The base of a chip test socket seats the chip, carries 100 contacts and anchors the lid; 3,000 a year. Datum: board's top under the chip's centre; y back, z up, r outward.

- Chip: 14 mm body; 25 leads a side, 0.5 pitch, up to 0.27 wide, feet at z 7.
- Contacts: flat, 0.2 thick, r 7.6 to 15.4. Tip r 7.6 to 8.3, z 5 to 7, on a springy bow that reaches r 14.8, z 3.3 to 7.3. Bar underside z 2; post r 15 to 15.4 from z 0.6, with a 0.1 barb; tails 0.3 wide at r 13.5, 11.5 and 9.5 in turn.
- Pad rails, one to a row: 12.25 long, r 7.7 to 8.4 at the lower edge; they press the feet 0.4 down.
- Pad pilots: |x| 7.3 to 9.1, |y| 8.85 to 10, down to z 6.05.
- Lid: 1.5 shaft at y 19.5, z 10.4; lugs |x| 5 to 10.85. Open 105°, it rests with 425 N, 3.1 from the shaft.
- Lid spring's leg: bears back at y 20.9, down to z 4.4.
- Hook: 16.3 wide, pulls 40 N up at y -20.1 to -18.9, z 4.5.

It is soldered in place.

Slots for 100 contacts in each of 3,000 bases call for injection moulding, and soldering calls for PPS-GF40. The slots are 0.24 mm wide at the bottom, 0.04 over the strip, and widen upward by 0.25° a side so that the core pulls out. Each tail gets a flared mouth and a funnel, where it hangs free. The post's slot is 0.44 mm long, so the barb bites.

Corner guides leave 12.35 mm for each row: 12 between the end leads' centres, plus 0.27 of lead and 0.08 of play. Their backs, at |y| 8.8, guide the pilots into two trenches.

Knuckles outside the lugs carry the 1.6 mm hinge bore. Two ridges between them, with faces pointing at the shaft, take the open lid squarely: 425 N on 13.3 mm² is 32 MPa. The catch is open from below, so it is no undercut, and a ramp above it leads the hook in. Pockets underneath even out the walls, and four feet lift the base 0.5 mm off the board.

CAD program (build123d, mm):

```python
"""Base."""

from math import atan2, degrees, radians, tan
from build123d import *

DRAFT, BORE_DRAFT = 1, 0.6
SLOPE = tan(radians(DRAFT))
PLAY = 0.25  # between mouldings
ROOT_R = 0.4  # in hidden inside corners
CHIP_BODY = 14
LEAD_PITCH = 0.5
LEADS = 25
SIDES = (180, 270, 0, 90)  # leads 1-25, 26-50, 51-75, 76-100
LEAD_OFFSETS = [(n - (LEADS - 1) / 2) * LEAD_PITCH for n in range(LEADS)]
SOCKET_W = 36
BORE = 1.6
SHAFT_L = 39.4
HINGE_Y, HINGE_Z = 19.5, 10.4
LATCH_Y = -HINGE_Y
STRIP_T = 0.2
BAR_X = 8.5
BAR_Z = (2, 2.8)
POST_X = (15, 15.4)
BARB = 0.1
TAIL_ROWS = (13.5, 11.5, 9.5)
BASE_Y, BASE_Z = (-19.5, 21.9), (0.5, 7.5)
BANK_X, BANK_W, SEAT_Z = (8, 15.5), 12.35, 6.3  # a bank's sides locate the end leads of its row
FLOOR_Z, PARTITION_X = 2.6, 14.5  # walls between the contacts: up to the floor, and behind the bows up to the seat
SLOT_W, SLOT_DRAFT, SLOT_END, TAIL_SLOT = STRIP_T + 0.04, 0.25, 0.02, (0.6, 1)
MOUTH, MOUTH_DEPTH, MOUTH_SLOPE = (1.2, 0.5), 0.3, 25  # leads a tail into its slot
COMB_X, COMB_Z = 7.4, 4  # the tips' slots
TOOTH_X, TOOTH_W, TOOTH_TOP, TOOTH_CHAMFER = (7.15, 7.55), 0.2, 7.1, 0.09  # between the leads and inside the pad's rails
NEST_W, GUIDE_SPAN, GUIDE_Z, GUIDE_SLOPE = CHIP_BODY + 0.3, 18.4, (8.1, 8.7), 40  # heights and slope
TRENCH_W, TRENCH_Y, TRENCH_Z, TRENCH_LEAD = 19.4, (8.8, 10.6), 5.4, 0.8  # for the pad's pilots
SCREW_PITCH, SCREW_HOLE, SCREW_CBORE, SCREW_DEPTH = 26, 2.7, 5.4, 2.8
SEAT_PIT, SEAT_HOLE, SEAT_HOLES = 1.6, 1.2, [(-4.3, -4.3), (-4.3, 0), (4.3, 4.3)]
KNUCKLE_R, KNUCKLE_X = 2.2, (11.1, 17.85)
CATCH_W, CATCH_Y, CATCH_Z, RAMP_Y = 18, LATCH_Y - 0.6, (4.5, 4.65), -17.4  # the freed hook lands on the ramp
RELIEF_Y = -18.4  # room for the hook
FOOT_D, FOOT_PITCH = 1.4, (34.2, 30)
SEAT_CORE, SEAT_CORE_Z, CORNER_CORE, CORNER_CORE_Z = 11.4, 4.2, ((7.8, 16.2), (7.8, 17.7)), 3.4
REAR_CORE, REAR_CORE_Z = ((5.6, 16.2), (17, 20.2)), 5.5
WELL_W, WELL_Y, WELL_Z = 8, 17, 3  # takes the lid spring's leg
LUG_R, LUG_X = 2.4, (5, KNUCKLE_X[0] - PLAY)
HEEL_Y, HEEL_GAP = BASE_Y[1] - (BASE_Z[1] - BASE_Z[0]) * SLOPE, 0.15
HEEL_ANGLE = degrees(atan2(BASE_Z[1] - HINGE_Z, HEEL_Y - HINGE_Y))  # the open lid's stop faces point at the hinge
COIL_WIRE = 0.45
COIL_R = 1.2
COIL_OUT = COIL_R + COIL_WIRE / 2


def centred(width):
    return -width / 2, width / 2


def patch(xs, ys, mode=Mode.ADD):
    """A rectangle in the open sketch, from its x and y limits."""
    with Locations((sum(xs) / 2, sum(ys) / 2)):
        Rectangle(xs[1] - xs[0], ys[1] - ys[0], mode=mode)


def level(z):
    return Plane.XY.offset(z)


def lead_places(row=None):
    """A place for each lead, or for those of one tail row, with x pointing outward."""
    offsets = LEAD_OFFSETS if row is None else LEAD_OFFSETS[row::len(TAIL_ROWS)]
    return [Rot(Z=side) * Pos(0, offset) for side in SIDES for offset in offsets]


TAIL_PLACES = [place * Pos(reach, 0) for row, reach in enumerate(TAIL_ROWS) for place in lead_places(row)]


def cross_bore(y, z, diameter=BORE, xs=centred(SHAFT_L)):
    with Locations((sum(xs) / 2, y, z)):
        Cylinder(diameter / 2, xs[1] - xs[0], rotation=(0, 90, 0), mode=Mode.SUBTRACT)


def slot(corners):
    """A contact's room in the base, from its outline (x, z); it widens upward."""
    low, high = min(z for _, z in corners), max(z for _, z in corners)
    with BuildPart(mode=Mode.PRIVATE) as room:
        with BuildSketch(Plane.YZ), Locations((0, (low + high) / 2)):
            Trapezoid(SLOT_W + 2 * (high - low) * tan(radians(SLOT_DRAFT)), high - low, 90 - SLOT_DRAFT, rotation=180)
        extrude(amount=BANK_X[1])
        with BuildSketch(Plane.XZ):
            Polygon(*corners, align=None)
        extrude(amount=LEAD_PITCH, both=True, mode=Mode.INTERSECT)
    return room.part


def root_slot(tail):
    """For bar, post and bow. The tail hangs free in a funnel, so that it gives as base and board grow."""
    bottom, bed, (outlet, mouth) = BASE_Z[0], BAR_Z[0], TAIL_SLOT
    inner, outer = POST_X[0] - SLOT_END, POST_X[1] + SLOT_END
    return slot([
        (BAR_X - PLAY, FLOOR_Z), (BAR_X - 0.1, bed), (tail - mouth / 2, bed), (tail - outlet / 2, bottom), (tail + outlet / 2, bottom),
        (tail + mouth / 2, bed), (inner - 2 * BARB, bed), (inner, bed - 2 * BARB), (inner, bottom), (outer, bottom),
        (outer + 0.05, SEAT_Z), (PARTITION_X - PLAY, SEAT_Z), (PARTITION_X - PLAY, FLOOR_Z),
    ])


bottom, top = BASE_Z
tip_slot = slot([(COMB_X, SEAT_Z), (COMB_X + 0.1, COMB_Z), (BAR_X, COMB_Z), (BAR_X, SEAT_Z)])
root_slots = [root_slot(tail) for tail in TAIL_ROWS]
with BuildPart() as tooth:
    with BuildSketch(level(SEAT_Z)):
        patch(TOOTH_X, centred(TOOTH_W))
    extrude(amount=TOOTH_TOP - SEAT_Z)
    chamfer(tooth.edges().group_by(Axis.Z)[-1], TOOTH_CHAMFER)
with BuildPart() as base:
    with BuildSketch(level(bottom)):
        patch(centred(SOCKET_W), BASE_Y)
    extrude(amount=top - bottom, taper=DRAFT)

    # hinge knuckles
    with BuildSketch(level(top)):
        patch(KNUCKLE_X, (HINGE_Y - KNUCKLE_R, HINGE_Y + KNUCKLE_R))
        mirror(about=Plane.YZ)
    extrude(amount=HINGE_Z + KNUCKLE_R - top, taper=DRAFT)
    fillet(base.edges().filter_by(Axis.X).group_by(Axis.Z)[-1], KNUCKLE_R - 0.1)

    # two ridges on which the open lid's heels lie flat
    with BuildSketch(Plane.YZ.offset(LUG_X[0]), Plane.YZ.offset(-KNUCKLE_X[0] - PLAY)):
        with Locations(Pos(HINGE_Y, HINGE_Z) * Rot(Z=HEEL_ANGLE)):
            patch((LUG_R + HEEL_GAP, 2 * LUG_R), (-LUG_R, 0))
        patch((HINGE_Y, BASE_Y[1]), (top, HINGE_Z), mode=Mode.INTERSECT)
    extrude(amount=KNUCKLE_X[0] + PLAY - LUG_X[0])

    # catch, with a lead-in ramp above it and room for the hook below
    with BuildSketch(level(CATCH_Z[0])):
        patch(centred(CATCH_W), (CATCH_Y, RELIEF_Y))
    extrude(amount=top - CATCH_Z[0], taper=DRAFT)
    for z, width, y in ((CATCH_Z[1], CATCH_W, CATCH_Y), (top, CATCH_W + PLAY, RAMP_Y)):
        with BuildSketch(level(z)):
            patch(centred(width), (CATCH_Y - 1, y))
    loft(mode=Mode.SUBTRACT)
    with BuildSketch(level(bottom)):
        patch(centred(CATCH_W), (CATCH_Y, RELIEF_Y))
    extrude(amount=CATCH_Z[0] - bottom, taper=DRAFT, mode=Mode.SUBTRACT)

    # chip seat between four corner guides, whose slopes lead in both the chip and the pad's rails
    with BuildSketch(level(top)):
        Rectangle(GUIDE_SPAN, GUIDE_SPAN)
    extrude(amount=GUIDE_Z[1] - top, taper=DRAFT)
    for width, length in ((NEST_W, NEST_W), (2 * BANK_X[1], BANK_W), (BANK_W, 2 * BANK_X[1])):
        with BuildSketch(level(SEAT_Z)):
            Rectangle(width, length)
        extrude(amount=GUIDE_Z[1] - SEAT_Z, taper=-BORE_DRAFT, mode=Mode.SUBTRACT)
        for z in GUIDE_Z:
            flare = 2 * (z - GUIDE_Z[0]) * tan(radians(GUIDE_SLOPE))
            with BuildSketch(level(z)):
                Rectangle(width + flare, length + flare)
        loft(mode=Mode.SUBTRACT)

    # four contact banks
    with BuildSketch(level(SEAT_Z)):
        with PolarLocations(0, len(SIDES)):
            patch((BANK_X[0], PARTITION_X), centred(BANK_W))
    extrude(amount=FLOOR_Z - SEAT_Z, taper=BORE_DRAFT, mode=Mode.SUBTRACT)

    # the pad's pilots slide down the guides' backs into two trenches
    near, far = TRENCH_Y
    with BuildSketch(Plane.YZ):
        Polygon((near, TRENCH_Z), (far - 0.1, TRENCH_Z), (far, GUIDE_Z[1]), (near - TRENCH_LEAD, GUIDE_Z[1]),
                (near, GUIDE_Z[1] - TRENCH_LEAD), align=None)
        mirror(about=Plane.YZ)
    extrude(amount=TRENCH_W / 2, both=True, mode=Mode.SUBTRACT)

    # well for the lid spring's leg
    with BuildSketch(level(top)):
        patch(centred(WELL_W), (WELL_Y, HINGE_Y + COIL_OUT))
    extrude(amount=WELL_Z - top, taper=BORE_DRAFT, mode=Mode.SUBTRACT)

    # coring and feet underneath
    with BuildSketch(level(bottom)):
        Rectangle(SEAT_CORE, SEAT_CORE)
    extrude(amount=SEAT_CORE_Z - bottom, taper=DRAFT, mode=Mode.SUBTRACT)
    fillet(base.edges(Select.LAST).group_by(Axis.Z)[-1], ROOT_R)
    with BuildSketch(level(bottom)):
        patch(*CORNER_CORE)
        mirror(about=Plane.YZ)
        mirror(about=Plane.XZ)
    extrude(amount=CORNER_CORE_Z - bottom, taper=DRAFT, mode=Mode.SUBTRACT)
    fillet(base.edges(Select.LAST).group_by(Axis.Z)[-1], ROOT_R)
    with BuildSketch(level(bottom)):
        patch(*REAR_CORE)
        mirror(about=Plane.YZ)
    extrude(amount=REAR_CORE_Z - bottom, taper=DRAFT, mode=Mode.SUBTRACT)
    with BuildSketch():
        with GridLocations(*FOOT_PITCH, 2, 2):
            Circle(FOOT_D / 2)
    extrude(amount=bottom)

    # corner screw holes and the small holes in the seat
    with Locations((0, 0, top - SCREW_DEPTH / 2)), GridLocations(SCREW_PITCH, SCREW_PITCH, 2, 2):
        Cone(SCREW_CBORE / 2 - SCREW_DEPTH * SLOPE, SCREW_CBORE / 2, SCREW_DEPTH, mode=Mode.SUBTRACT)
        Hole(SCREW_HOLE / 2)
    with Locations((0, 0, SEAT_Z)):
        Hole(SEAT_PIT / 2, depth=SEAT_PIT / 2)
    with Locations(*SEAT_HOLES):
        Hole(SEAT_HOLE / 2)
    cross_bore(HINGE_Y, HINGE_Z)

    # a slot for each contact's tip and root, a mouth for its tail, and a tooth between each two leads
    with Locations(*lead_places()):
        add(tip_slot, mode=Mode.SUBTRACT)
    for row, room in enumerate(root_slots):
        with Locations(*lead_places(row)):
            add(room, mode=Mode.SUBTRACT)
    with BuildSketch(level(FLOOR_Z)):
        with Locations(*TAIL_PLACES):
            Rectangle(*MOUTH)
        corner = (LEAD_OFFSETS[-1] + SLOT_W / 2, BANK_X[1])
        with PolarLocations(0, len(SIDES)):
            patch(corner, corner, mode=Mode.SUBTRACT)  # the end mouths stop at the banks' sides
    extrude(amount=-MOUTH_DEPTH, taper=MOUTH_SLOPE, mode=Mode.SUBTRACT)
    with PolarLocations(0, len(SIDES)), GridLocations(0, LEAD_PITCH, 1, LEADS - 1):
        add(tooth)

result = base.part
```
